The work table of a benchtop mill-drill carries the workpiece or vice and slides lengthwise on a saddle. Heights are from the sliding face, lengths from the table's middle.
- Working surface at least 340 × 80 mm, for 12 mm T-slot nuts.
- Saddle: 150 mm long, with a groove for a 60° dovetail 58 mm wide across its sharp corners and 11 mm deep. Travel at least 200 mm.
- End pieces bolt to both ends, close them up to the working surface and stop against the saddle. M6 threads: 37 mm to each side, 6.5 mm up.
- Feed screw: axis 8.5 mm below the sliding face. Its nut, fixed to the saddle, is 22 mm wide and reaches 11 mm above the axis.
- A rule on the front face: 2 mm rivets 358 mm apart, 18.5 mm up.
- Load 20 kg, drilling thrust 800 N, feed 500 N.
- Swarf and oil, no coolant. Yearly number: 3,000.

Travel is table length less saddle length, so 385 mm gives 235 mm. At the end of it a centred 20 kg load hangs 42 mm outside the saddle, and the dovetail keeps the far end down.

Grey iron is stiff and slides well with oil. The table is sand-cast, stress-relieved so that it stays flat, then milled. The top and ways are ground and oiled, not painted.

Three T-slots lie 28 mm apart across the 92 mm width. The end pieces close them, so a trough 21 mm long at each end lets the nuts in, which are 18 mm square. That leaves 343 mm between the troughs, and 342 mm of flat length inside their broken edges, against the 340 asked for. Troughs of 24 mm would leave 336 mm, 4 mm short.

The thickness of 31 mm follows from what is stacked inside. The slots are 20 mm deep, and the tunnel for screw and nut rises 3.5 mm above the sliding face, which leaves 7.5 mm of iron between them. The tunnel clears the nut by 1 mm at the sides and top.

CAD program (build123d, mm):

```python
"""Table."""

from math import radians, tan
from build123d import *

UP = (0, 0, 1)
RIGHT, LEFT = (1, 0, 0), (-1, 0, 0)
BACK, FRONT = (0, 1, 0), (0, -1, 0)
CUT = Mode.SUBTRACT
PITCH = {3: 0.5, 4: 0.7, 5: 0.8, 6: 1, 8: 1.25, 10: 1.5, 12: 1.75, 24: 3}
TAP_DRILL = {3: 2.5, 4: 3.3, 5: 4.2, 6: 5, 8: 6.8, 10: 8.5, 12: 10.2}
RIVET_D = 2
RIVET_DEPTH = 4.5
EDGE = 0.5
END_TAP = 6, 13  # size and depth
FLANK = tan(radians(30))
WAY_LAND = 1
WAY_H = 11
TABLE_L = 385
TABLE_W = 92
TABLE_H = 31
X_WAY_HALF, X_SCREW_DROP = 29, 8.5
SLOT_PITCH, SLOT_W, SLOT_HEAD_W, SLOT_HEAD_H, SLOT_DEPTH = 28, 12, 19.5, 8, 20  # T-slot 12
TROUGH_L = 21  # takes T-nuts 18 square, and leaves over 340 of flat top
END_SCREW_Y = 37
END_SCREW_Z = 6.5
X_RULE_L = 368
X_RULE_Z = 18.5
NUT_BARREL = 22
TUNNEL_HALF = NUT_BARREL / 2 + 1


def at(x, y, z, way=UP, spin=0):
    """A place whose z axis points along way; on an upright face its y axis points up before the spin."""
    across = {RIGHT: BACK, LEFT: FRONT, BACK: LEFT}.get(way, RIGHT)
    return Plane((x, y, z), across, way).location * Rot(0, 0, spin)


def out(distance):
    return Pos(0, 0, distance)


def shifted(places, distance):
    return [place * out(distance) for place in places]


END_HOLES = [Pos(side * END_SCREW_Y, X_SCREW_DROP + END_SCREW_Z, 0) for side in (-1, 1)]
TABLE_ENDS = [at(TABLE_L / 2, 0, -X_SCREW_DROP, RIGHT), at(-TABLE_L / 2, 0, -X_SCREW_DROP, LEFT)]
X_RULE = at(0, -TABLE_W / 2, X_RULE_Z, FRONT)
X_RULE_RIVETS = [X_RULE * Pos(side * (X_RULE_L / 2 - 5), 0, 0) for side in (-1, 1)]


def outline(points, plane=Plane.XY):
    """A polygon; a third number at a corner is its radius."""
    with BuildSketch(plane) as sketch:
        with BuildLine():
            Polyline([p[:2] for p in points], close=True)
        make_face()
        for u, v, *radius in points:
            if radius and radius[0]:
                fillet(sketch.vertices().sort_by_distance((u, v, 0))[0], radius[0])
    return sketch.sketch


def both_sides(points):
    """The right half of an outline, and its mirror image."""
    return [*points, *((-u, *rest) for u, *rest in reversed(points))]


def dovetail(half, root, crest):
    """Its sharp edges are cut back to a land."""
    land = WAY_LAND / FLANK * (1 if crest > root else -1)
    return both_sides([(half - FLANK * abs(crest - root), root), (half - WAY_LAND, crest - land), (half - WAY_LAND, crest)])


def prism(shape, plane, length, mode, draft, radius):
    """Extrudes a sketch or an outline. With draft it narrows toward its far end, whose edge has this radius."""
    with BuildPart() as form:
        extrude(outline(shape) if isinstance(shape, list) else shape, abs(length), dir=UP, taper=draft)
        if radius:
            fillet(rim(form, -1), radius)
        if length < 0:
            mirror(about=Plane.XY, mode=Mode.REPLACE)
    add(plane * form.part, mode=mode)


def along_x(shape, x0, x1, mode=Mode.ADD, draft=0, radius=0):
    """Extrudes an outline of (y, z)."""
    prism(shape, Plane.YZ.offset(x0), x1 - x0, mode, draft, radius)


def block(x0, x1, y0, y1, z0, z1, mode=Mode.ADD):
    with Locations(((x0 + x1) / 2, (y0 + y1) / 2, (z0 + z1) / 2)):
        Box(abs(x1 - x0), abs(y1 - y0), abs(z1 - z0), mode=mode)


def rod(d, z0, z1, places=(Pos(),), mode=Mode.ADD):
    with Locations(*shifted(places, (z0 + z1) / 2)):
        Cylinder(d / 2, abs(z1 - z0), mode=mode)


def bore(d, z0, z1, places=(Pos(),)):
    rod(d, z0, z1, places, CUT)


def cone(places, d0, d1, z0, z1, mode=CUT):
    with Locations(*shifted(places, (z0 + z1) / 2)):
        Cone(d0 / 2, d1 / 2, z1 - z0, mode=mode)


def drill(places, d, depth):
    """Blind holes that end in the drill's point."""
    bore(d, -depth, 0, places)
    cone(places, 0, d, -depth - 0.3 * d, -depth)


def tap(places, size, depth):
    """Blind tapped holes, drilled two pitches deeper than the thread."""
    bore(size, -depth, 0, places)
    drill(places, TAP_DRILL[size], depth + 2 * PITCH[size])


def rim(part, end):
    """The outer edges of the highest (-1) or lowest (0) flat face."""
    return part.faces().filter_by(Plane.XY).sort_by(Axis.Z)[end].outer_wire().edges()


x, y, floor = TABLE_L / 2, TABLE_W / 2, TABLE_H - SLOT_DEPTH
slot = both_sides([(SLOT_HEAD_W / 2, floor), (SLOT_HEAD_W / 2, floor + SLOT_HEAD_H), (SLOT_W / 2, floor + SLOT_HEAD_H), (SLOT_W / 2, TABLE_H)])
with BuildPart() as table:
    block(-x, x, -y, y, 0, TABLE_H)
    chamfer(table.edges().filter_by(Axis.X), EDGE)
    along_x(dovetail(X_WAY_HALF, 0, -WAY_H), -x, x)
    for k in (-1, 0, 1):
        along_x([(u + k * SLOT_PITCH, v) for u, v in slot], -x, x, CUT)
    for side in (-1, 1):
        # troughs where the T-nuts go in
        block(side * x, side * (x - TROUGH_L), -SLOT_PITCH - SLOT_W / 2, SLOT_PITCH + SLOT_W / 2, floor, TABLE_H, CUT)
    # channel for the screw and its nut
    block(-x, x, -TUNNEL_HALF, TUNNEL_HALF, -WAY_H, TUNNEL_HALF - X_SCREW_DROP, CUT)
    # the dovetail's crest and the mouths of the slots are broken
    crest, *_, top = table.edges().group_by(Axis.Z)
    chamfer([*crest.filter_by(Axis.X), *(edge for edge in top if abs(edge.center().Y) < SLOT_PITCH + SLOT_HEAD_W / 2)], EDGE)
    tap([end * hole for end in TABLE_ENDS for hole in END_HOLES], *END_TAP)
    drill(X_RULE_RIVETS, RIVET_D, RIVET_DEPTH)

result = table.part
```
